One moving part has to lock two clamps by spring and free them by air. It works upright in a 40 mm cylinder; heights are from the fork's underside. The floor is at 2 mm, the lid at 17, and a 6.88 mm guide post ends at 9, where it is also the lower stop.

From two opposite sides, 6 mm rods point at the axis at height 6.5. Each must be pushed out by 3.24 mm, to 19.6 mm from the axis, and held there against 0.82 kN, even without friction. The rods' inner ends are coned to match the part's taper and ramp, and the edge between the two cones lies 2 mm from the rod's axis.

Five spring pairs, 10 mm across, bear on the lid at height 18.8. Together they give 151 N at 15.4 mm length and 27 N more per millimetre; they must not be pressed below 10.5 mm. Air at 5 to 6 bar comes from below, and a 37 x 1.5 O-ring is to seal it. 200 a year.

Holding without friction decides the taper: at 5 degrees the rods push back with 2 × 820 × tan 5° = 143 N, under the springs' 151 N. That slope alone would need 37 mm of stroke, so a 50 degree ramp below it does most of the work. The stroke becomes 4.6 mm, 2.0 on the taper and 2.6 on the ramp. Raised, the springs are 10.8 mm long and push with 275 N, while 5 bar lifts 628 N.

The body is 10 mm high. Five pockets, 10.6 mm across and 9 deep, give the springs their length and leave a 1 mm floor. A blind bore runs on the post and rests on its top.

It is turned from 42CrMo4, with the pockets cut by an end mill with 0.5 mm corner radii, since a drill's 3.2 mm point would break through their floors, then hardened to 50 HRC against wear from the rods. Cam, ring groove and land are ground afterwards, since the taper sets how far the rods go.

The model, in FreeCAD:

```python
"""Piston. The origin lies on its axis at its underside, 2.4 mm above the fork's underside when the piston is down; +z is up."""

import math
import FreeCAD as App
import Part
from FreeCAD import Vector

small_lead = 0.3
fork_t = 20
slot_z = 6.5
slot_floor = 66.5
pivot_x, pivot_y = 74.5, 73.5  # where a clamp turns in the fork
swing = 5  # degrees that a clamp turns from shut to open
tail_l = 40
finger_corner_r = 2
cover_x = 110.5
cover_t = 3
cylinder_d = 40
guide_d = 7
post_top = 9
piston_stroke, piston_h, piston_play, land_h = 4.6, 10, 0.1, 0.9
cam_d, cam_foot_d, cam_blend_r, lock_angle, ramp_angle = 39.7, 32.4, 1.5, 5, 50  # angles from the axis
lock_springs, lock_spring_r, pocket_d, pocket_depth, pocket_root_r = 5, 10.1, 10.6, 9, 0.5
rod_dome_r = 20
rod_face_r = 2
piston_groove_d = 37.5
piston_groove_w = 2
cover_z = fork_t - cover_t
floor_gap = pivot_y - slot_floor
tail_end = App.Rotation(Vector(0, 0, 1), swing).multVec(Vector(tail_l, finger_corner_r - floor_gap, 0)) + Vector(finger_corner_r, -finger_corner_r, 0)
rod_arm = cover_x - pivot_x
swing_sin, swing_cos = math.sin(math.radians(swing)), math.cos(math.radians(swing))
rod_stroke = (rod_arm * swing_sin + (rod_dome_r - tail_end.y) * (1 - swing_cos)) / swing_cos
lock_slope, ramp_slope = math.tan(math.radians(lock_angle)), math.tan(math.radians(ramp_angle))
lock_l = (piston_stroke * ramp_slope - rod_stroke) / (ramp_slope - lock_slope)
piston_z = cover_z - piston_stroke - piston_h
cam_top = piston_h - land_h - piston_groove_w
knee_z = slot_z - piston_z + rod_face_r - lock_l
knee_r = cam_d / 2 - (cam_top - knee_z) * lock_slope
guide_depth = post_top - piston_z
pockets = [(lock_spring_r * math.cos(math.radians(k * 360 / lock_springs)), lock_spring_r * math.sin(math.radians(k * 360 / lock_springs))) for k in range(lock_springs)]


def corners(solid, r, z):
    """The solid's round edges of radius r at height z."""
    return [e for e in solid.Edges if isinstance(e.Curve, Part.Circle)
            and math.hypot(e.Curve.Radius - r, e.Curve.Center.z - z) < 0.01]


def drill(d, depth, mouth=0.0, angle=90):
    """A hole down from the origin, with a lead-in so wide at its mouth."""
    hole = Part.makeCylinder(d / 2, depth, Vector(0, 0, -depth))
    if mouth:
        lead_h = mouth / math.tan(math.radians(angle / 2))
        hole = hole.fuse(Part.makeCone(d / 2, d / 2 + mouth, lead_h, Vector(0, 0, -lead_h))).removeSplitter()
    return hole


def piston_profile():
    """Half section (radius, height)."""
    land_r, groove_r = (cylinder_d - piston_play) / 2, piston_groove_d / 2
    ramp_foot = knee_z - (knee_r - cam_foot_d / 2) / ramp_slope
    points = [(0, guide_depth), (guide_d / 2, guide_depth), (guide_d / 2, small_lead), (guide_d / 2 + small_lead, 0),
              (cam_foot_d / 2, 0), (cam_foot_d / 2, ramp_foot), (knee_r, knee_z), (cam_d / 2, cam_top),
              (groove_r, cam_top), (groove_r, piston_h - land_h), (land_r, piston_h - land_h), (land_r, piston_h), (0, piston_h)]
    return Part.Face(Part.makePolygon([Vector(r, 0, z) for r, z in points + points[:1]]))


piston = piston_profile().revolve(Vector(0, 0, 0), Vector(0, 0, 1), 360)
piston = piston.makeFillet(cam_blend_r, corners(piston, knee_r, knee_z))
piston = piston.makeFillet(pocket_root_r, corners(piston, guide_d / 2, guide_depth))

pocket = drill(pocket_d, pocket_depth, small_lead)
for x, y in pockets:
    piston = piston.cut(pocket.translated(Vector(x, y, piston_h)))
piston = piston.removeSplitter()
piston = piston.makeFillet(pocket_root_r, corners(piston, pocket_d / 2, piston_h - pocket_depth))

result = piston
Part.show(result)
```
